- Two of these, reached by screws from the hall, clamp a letterbox plate through doors 40 to 80 mm thick. 200,000 a year.
- Datum: front face of the street frame, on the screw's axis; depths run towards the hall.
- Street frame: 3 mm thick, hexagon hole 9.0 mm across flats. In front, a round socket 12.8 mm across leaves 3.0 mm of height under a welded cover.
- Door hole: 11 mm.
- Hall frame: on the thinnest door, the floor of a 9 mm pocket lies 48.2 mm deep.
- Screw: M4, tip 37.8 mm deep on the thickest door, and 2.5 mm in front of the datum on the thinnest. It may arrive 1.5 mm off centre.
- Tension: 78 N each, from an 80 N pull on the flap, besides the clamping of a foam gasket.
- The nut must not turn, and it may get wet.

The screw's tip travels 40 mm between the thinnest and thickest door, so the thread belongs at the far end of a long tube. The nut reaches 47.2 mm deep, 1 mm short of the pocket's floor on the thinnest door. It has 11 mm of thread behind a 2 mm funnel. On the thickest door 7.4 mm engage, nearly two diameters. Beyond the thread a wider bore lets the screw run on.

The 1 mm of end clearance is there for the damp. Nylon grows by about 1% in it, 0.5 mm on this length, and the end of a nut that filled the room would meet the pocket's floor before the gasket is fully squeezed. The clearance costs 1 mm of engaged thread on the thickest door, where the 7.4 mm left are still enough.

The funnel opens to 7 mm, which catches a tip 1.5 mm off centre.

Nylon does not rust and is strong enough here: the 12.6 mm head bears on about 52 mm², or 1.5 MPa at 78 N. The nut is injection moulded, then tapped M4. A hexagon neck, 8.8 mm across flats and 2.8 mm long, keys it in the frame.

The head is 2.8 mm high, 0.2 mm less than its room. A flat on its side takes the moulding gate, so that the mark stays off the socket's wall.

The model, in CadQuery:

```python
"""Sleeve nut."""

import math

import cadquery as cq

DOOR_MIN = 40
DRAFT = 0.5
PLAY = 0.2  # of the slip fits
PLATE_T = 3
SOCKET_H = 3.8
SPIGOT_H = 0.8
POCKET_H = 4
GASKET_T = 2
SQUEEZE_MAX = 0.4
NUT_D = 8.8
NUT_HEAD_D, NUT_HEAD_R, NUT_NECK_L, NUT_BORE_D, THREAD_L = 12.6, 0.6, 2.8, 5.2, 13
NUT_FLAT_X = 5.7  # the head is gated on this flat, which keeps the vestige off the socket's wall
FUNNEL_D, FUNNEL_L = 7, 2  # leads the screw into the thread
NUT_END_GAP = 1  # to the pocket's floor on the thinnest door, as nylon grows in the damp
THREAD_D = 4
SPAN = DOOR_MIN + GASKET_T * (1 - SQUEEZE_MAX)  # between the frames' backs, pushed right home
NUT_L, NUT_HEAD_H = PLATE_T + SPAN + POCKET_H - NUT_END_GAP, SOCKET_H - SPIGOT_H - PLAY


def hexagon(across_flats):
    radius = across_flats / 2 / math.cos(math.radians(30))
    corners = [
        (radius * math.cos(math.radians(a)), radius * math.sin(math.radians(a)))
        for a in range(30, 390, 60)
    ]
    return cq.Workplane("XY").polyline(corners).close()


def nut_blank():
    """The sleeve nut without its thread. Origin: under the head; the shank points to -z."""
    head = (
        cq.Workplane("XY")
        .circle(NUT_HEAD_D / 2)
        .extrude(NUT_HEAD_H, taper=2 * DRAFT)
        .faces(">Z")
        .edges()
        .fillet(NUT_HEAD_R)
    )
    beyond_flat = (
        cq.Workplane("YZ", origin=(NUT_FLAT_X, 0, 0))
        .transformed(rotate=(-2 * DRAFT, 0, 0))
        .rect(2 * NUT_HEAD_D, 2 * NUT_HEAD_D)
        .extrude(NUT_HEAD_D)
    )
    neck = hexagon(NUT_D).extrude(-NUT_NECK_L)
    shank = (
        cq.Workplane("XY", origin=(0, 0, -NUT_NECK_L))
        .circle(NUT_D / 2)
        .extrude(NUT_NECK_L - NUT_L, taper=DRAFT)
    )
    bore = (
        cq.Workplane("XY", origin=(0, 0, NUT_HEAD_H))
        .circle(NUT_BORE_D / 2)
        .extrude(THREAD_L - NUT_HEAD_H - NUT_L, taper=DRAFT)
    )
    funnel = (
        cq.Workplane("XY", origin=(0, 0, -NUT_L))
        .circle(FUNNEL_D / 2)
        .workplane(offset=FUNNEL_L)
        .circle(THREAD_D / 2)
        .loft()
    )
    return head.cut(beyond_flat).union(neck).union(shank).cut(bore).cut(funnel)


result = (
    nut_blank()
    .copyWorkplane(cq.Workplane("XY", origin=(0, 0, NUT_HEAD_H)))
    .hole(THREAD_D)
)
```
